- Carries and guides a slide-in battery at the front of a robot.
- Datum: drive axle and the robot's middle; x to the rear, y to the right, z up from the ground (mm).
- Battery: 8 kg, 232 long, 240 wide, 96 high; slides in rearward to x 23 on two plastic strips, 220 x 20 x 4, at y ±95, top z 249. Each has M4 screws at x -183 and -3. Thumb screws, M5, hold the battery at (-221, ±45).
- Socket: back at x 47.4, centre z 290, M4 screws at y ±30. It gathers 4 mm of misalignment.
- Frame: M5 threads facing forward at y ±85; front at x -235.6, z 156; rear at x 49.4, z 126.
- With the battery out, a hand must reach down between the frame tubes.
- A 12 mm switch and a 24 mm plug socket must be in reach at the front left.
- Damp; 150 a year.

Everything here hangs on a few flat faces, so one bent sheet can hold them all in register. I use 2 mm S235, laser cut. Bare, it would rust in the damp, so once it is bent, deburred and has its clinch nuts, it is powder-coated with their threads masked.

The floor's top is at z 245, under the 4 mm strips. Its sides turn up into guides 243 mm apart, which leave the battery 1.5 mm a side. That is well inside the 4 mm that the socket gathers. A wall at the back, bent up from the same floor, carries the socket, so no second bracket adds its own error.

One wide leg at the front and two at the rear bend down to the frame's threads. All four screws go in from the front.

A 190 x 130 mm window in the floor lets a hand through. An ear on the left, out to y -170, holds the switch and the plug socket beside the battery. Clinch nuts take the strips' screws, and rivet nuts the thumb screws.

The model, in FreeCAD:

```python
"""Battery tray. In the robot's coordinates: side guides, a leg at the front, two at the rear, a wall for the socket, and an ear on the left."""

import FreeCAD as App
import Part
from FreeCAD import Vector

SIDES = (-1, 1)  # left, right
UP = Vector(0, 0, 1)
DOWN = Vector(0, 0, -1)
BACK = Vector(1, 0, 0)
CLEAR = {3: 3.4, 4: 4.5, 5: 5.5, 6: 6.6, 8: 9, 10: 11}
RIVET_HOLE, RIVET_PROUD = 7, 0.6  # M5 rivet nuts: blind, reduced head, for the walls of tubes
CLINCH = {3: (4.2, 6.3, 1.5), 4: (5.4, 7.9, 2), 6: (8.7, 11, 4)}  # self-clinching nuts for sheet: hole, body, height
TUBE = 30
RAIL_X = (-235, 410)
RAIL_Z = 126
CROSS_X = (65, 200, 395)
FRONT_TUBE_X = RAIL_X[0] + TUBE / 2
FRONT_TUBE_Z = RAIL_Z + TUBE
TRAY_T = 2
TRAY_Z = 245
TRAY_HALF = 121.5
TRAY_SCREW_Y = 85
RUNNER_Y = 95
RUNNER_SCREWS = 90
BATTERY_X = (-209, 23)
BATTERY_SCREW = (-221, 45)
SOCKET_Z = 290
SOCKET_SCREWS = 30
EAR_X, EAR_Y, RELEASE_AT, SHELL_PLUG_AT = -150, -170, (-208, -142), (-174, -150)  # the ear's rear and left edges, and the middles of the switch and the plug socket
RELEASE_HOLE = 12.5
SHELL_PLUG_HOLE = 24.5


def flange(a, b, thickness, angle, length):
    """Bends level sheet along its lower edge a-b, which has the sheet on its right; + folds up. Gives the bend with a plain flange of that length."""
    radius = thickness
    along = (b - a).normalize()
    if angle > 0:
        hinge, axis = a + UP * (thickness + radius), along
    else:
        hinge, axis = a - UP * radius, along * -1
    edge = Part.Face(Part.makePolygon([a, a + UP * thickness, b + UP * thickness, b, a]))
    bend = edge.revolve(hinge, axis, abs(angle))
    beyond = App.Rotation(axis, abs(angle)).multVec(UP.cross(along))
    return bend.fuse(edge.rotated(hinge, axis, abs(angle)).extrude(beyond * length))


def drilled(bores):
    """What those holes take away; each has a start, a direction, a diameter and a depth."""
    return [Part.makeCylinder(d / 2, depth + 1, at - along * 0.5, along) for at, along, d, depth in bores]


def upright(shape):
    """The vertical edges."""
    return [e for e in shape.Edges if e.BoundBox.ZLength > 1]


TRAY_X = [x - TUBE / 2 - RIVET_PROUD for x in (FRONT_TUBE_X, CROSS_X[0])]  # its legs lie on the heads of rivet nuts
RUNNER_X = sum(BATTERY_X) / 2
RUNNER_SCREW_AT = [(RUNNER_X + i * RUNNER_SCREWS, j * RUNNER_Y) for i in SIDES for j in SIDES]
BATTERY_SCREW_AT = [(BATTERY_SCREW[0], k * BATTERY_SCREW[1]) for k in SIDES]
TRAY_BORES = [(Vector(x, y, TRAY_Z), DOWN, CLINCH[4][0], TRAY_T) for x, y in RUNNER_SCREW_AT]
TRAY_BORES += [(Vector(x, y, TRAY_Z), DOWN, RIVET_HOLE, TRAY_T) for x, y in BATTERY_SCREW_AT]

t, base, half = TRAY_T, TRAY_Z - TRAY_T, TRAY_HALF - TRAY_T
front, back, wall, legs = TRAY_X[0] + t, TRAY_X[1] - 2 * t, 42, (50, 112)

# The flat sheet
sheet = Part.makeBox(back - front, 2 * half, t, Vector(front, -half, base))
window = Part.makeBox(190, 130, t, Vector((front + back) / 2 - 95, -65, base))
cutouts = [window.makeFillet(20, upright(window))]
for k in SIDES:
    # Relief slot between the wall and a leg, open to the rear
    r, middle = (legs[0] - wall) / 2, k * (wall + legs[0]) / 2
    start, end = Vector(back - 7 + r, middle - r, base), Vector(back - 7 + r, middle + r, base)
    arc = Part.Arc(start, Vector(back - 7, middle, base), end).toShape()
    sides = Part.makePolygon([end, Vector(back + 1, middle + r, base), Vector(back + 1, middle - r, base), start])
    cutouts.append(Part.Face(Part.Wire([arc] + sides.Edges)).extrude(UP * t))
    # Corner notches
    notch = half - legs[1]
    for x in (front, back):
        cutouts.append(Part.makeBox(20, 2 * notch, t, Vector(x - 10, k * half - notch, base)))
sheet = sheet.cut(cutouts)

ear = Part.makeBox(EAR_X - front - 10, -half - EAR_Y, t, Vector(front + 10, EAR_Y, base))
ear = ear.makeFillet(6, [e for e in upright(ear) if abs(e.CenterOfMass.y - EAR_Y) < 0.01])
ear = ear.cut(drilled([(Vector(x, y, TRAY_Z), DOWN, hole, t) for (x, y), hole in ((RELEASE_AT, RELEASE_HOLE), (SHELL_PLUG_AT, SHELL_PLUG_HOLE))]))

flanges = []
for k in SIDES:
    a, b = [Vector(front + 10 if k > 0 else EAR_X + 2 * t, k * half, base), Vector(back - 10, k * half, base)][::k]
    flanges.append(flange(a, b, t, 90, 22))
    a, b = [Vector(back, k * legs[1], base), Vector(back, k * legs[0], base)][::k]
    flanges.append(flange(a, b, t, -90, TRAY_Z - 2 * t - RAIL_Z + 11))
flanges.append(flange(Vector(back, wall, base), Vector(back, -wall, base), t, 90, SOCKET_Z - TRAY_Z + 18))
flanges.append(flange(Vector(front, -legs[1], base), Vector(front, legs[1], base), t, -90, TRAY_Z - 2 * t - FRONT_TUBE_Z + 11))
tray = sheet.multiFuse([ear] + flanges).removeSplitter()

bores = TRAY_BORES + [(Vector(x - t, k * TRAY_SCREW_Y, z), BACK, CLEAR[5], t) for x, z in zip(TRAY_X, (FRONT_TUBE_Z, RAIL_Z)) for k in SIDES]
bores.append((Vector(TRAY_X[0] - t, 0, 205), BACK, 30, t))
bores += [(Vector(TRAY_X[1] - t, k * SOCKET_SCREWS, SOCKET_Z), BACK, CLEAR[4], t) for k in SIDES]
bores.append((Vector(TRAY_X[1] - t, 0, SOCKET_Z), BACK, 20, t))

result = tray.cut(drilled(bores))
Part.show(result)
```
